We need the driving member of a robot's shoulder. It turns a bronze wheel of 24 teeth, module 2, at a centre distance of 33.15, one tooth per turn, right-handed. The wheel carries 10 N m for long spells and 20 at its peak; that is 414 and 828 N along your axis, both ways. It should hold the arm without power.

Heights are from the wheel's axis. A servo below has a 25-tooth spline of 8 from -41 to -34, above a boss whose face is at -41; the servo must feel no thrust. The lower bearing, 17 x 26 x 5, sits at -38 to -33. The upper, 8 x 22 x 7, sits at 24 to 31, in a cap put on last. End play is shimmed out. The part goes in from above through a bore of 26.8. Greased box, 40 a year.

Holding without power calls for a shallow thread. A single start on a pitch diameter of 18 has a lead angle of asin(2 / 18) = 6.4 degrees, which greased bronze on steel should just hold; that is to be tested. The thread is 22 over its tips, so it passes the box's bore, and 21 long at full height.

The worm is turned and threaded in one piece between collet and centre, from C45. This steel lets the flanks be induction hardened and polished, which spares the bronze.

A collar of 19.8 bears on the lower bearing and takes the thrust downward. A step at 23.5 takes it upward, with 0.5 left for shims under the upper bearing. The foot ends at -40, 1 clear of the servo's boss, and the splined socket runs to -33, 1 past the spline's end. The socket is 0.03 larger than the spline, so that it slides; if it gripped, whatever end play the shims leave would push and pull on the servo. The spline is greased on assembly, and only its friction can still reach the servo. A drilled hole beyond the socket gives the broach somewhere to end.

The part in CadQuery (millimetres):

```python
"""Worm."""

import math
import cadquery as cq

SHOULDER_Z = 1155
SHIM = 0.5
BOSS_H = 3
SPLINE_D, SPLINE_H = 8, 7
SPLINE_TEETH, SPLINE_DEPTH, SPLINE_PLAY = 25, 0.3, 0.03  # the socket slides on the servo's spline, so that the bearings take the thrust
SHOULDER_DECK_Z = SHOULDER_Z - 44
WORM_MODULE = 2
WORM_D = 18
WORM_L = 21
LEAD_ANGLE = math.degrees(math.asin(WORM_MODULE / WORM_D))
WORM_LEAD = math.pi * WORM_MODULE / math.cos(math.radians(LEAD_ANGLE))
BOX_FOOT = SHOULDER_DECK_Z - SHOULDER_Z
WORM_FOOT = BOX_FOOT + BOSS_H + 1  # it stays 1 off the servo's boss, and its socket 1 off the spline's end, so that it butts against neither
WORM = ((16.2, WORM_FOOT), (17, WORM_FOOT + 0.4), (17, -33), (19.8, -33), (19.8, -30), (12, -30), (12, -WORM_L / 2 - 5), (WORM_D + 4, -WORM_L / 2), (WORM_D + 4, WORM_L / 2), (12, WORM_L / 2 + 5),
        (12, 24 - SHIM), (8, 24 - SHIM), (8, 30.6), (7.2, 31))


def revolved(points):
    """A body turned about z from (diameter, z) points."""
    return cq.Workplane("XZ").polyline([(d / 2, z) for d, z in points]).close().revolve(360, (0, 0, 0), (0, 1, 0))


def turned(outside):
    return revolved([*outside, (0, outside[-1][1]), (0, outside[0][1])])


def drilled(z, d, depth):
    """A blind hole with its drill's point."""
    return revolved([(0, z), (d, z), (d, z + depth), (0, z + depth + 0.3 * d)])


def polar(r, angle):
    return r * math.cos(math.radians(angle)), r * math.sin(math.radians(angle))


def spline_outline(d):
    return [polar(d / 2 - SPLINE_DEPTH * (k % 2), k * 180 / SPLINE_TEETH) for k in range(2 * SPLINE_TEETH)]


def splined(d, z0, z1):
    return cq.Workplane("XY", origin=(0, 0, z0)).polyline(spline_outline(d)).close().extrude(z1 - z0)


WORM_ROOT = WORM_D - 2.5 * WORM_MODULE
WORM_GROOVE = WORM_LEAD / 2 - 2.5 * WORM_MODULE * math.tan(math.radians(20))


def make_worm():
    rise = 3 * WORM_MODULE
    wide = WORM_GROOVE / 2 + rise * math.tan(math.radians(20)) * 0.8
    groove = (
        cq.Workplane("XZ")
        .polyline([(WORM_ROOT / 2, -WORM_GROOVE / 2), (WORM_ROOT / 2 + 0.8 * rise, -wide), (WORM_ROOT / 2 + 0.8 * rise, wide), (WORM_ROOT / 2, WORM_GROOVE / 2)])
        .close()
        .sweep(cq.Wire.makeHelix(WORM_LEAD, WORM_LEAD, WORM_D / 2), isFrenet=True)
    )
    worm = turned(WORM)
    for k in range(-3, 3):
        worm = worm.cut(groove.translate((0, 0, k * WORM_LEAD)))
    return (
        worm
        .cut(drilled(WORM_FOOT, SPLINE_D - 0.7, 10))
        .cut(splined(SPLINE_D + SPLINE_PLAY, WORM_FOOT, WORM_FOOT + SPLINE_H))
    )


result = make_worm()
```
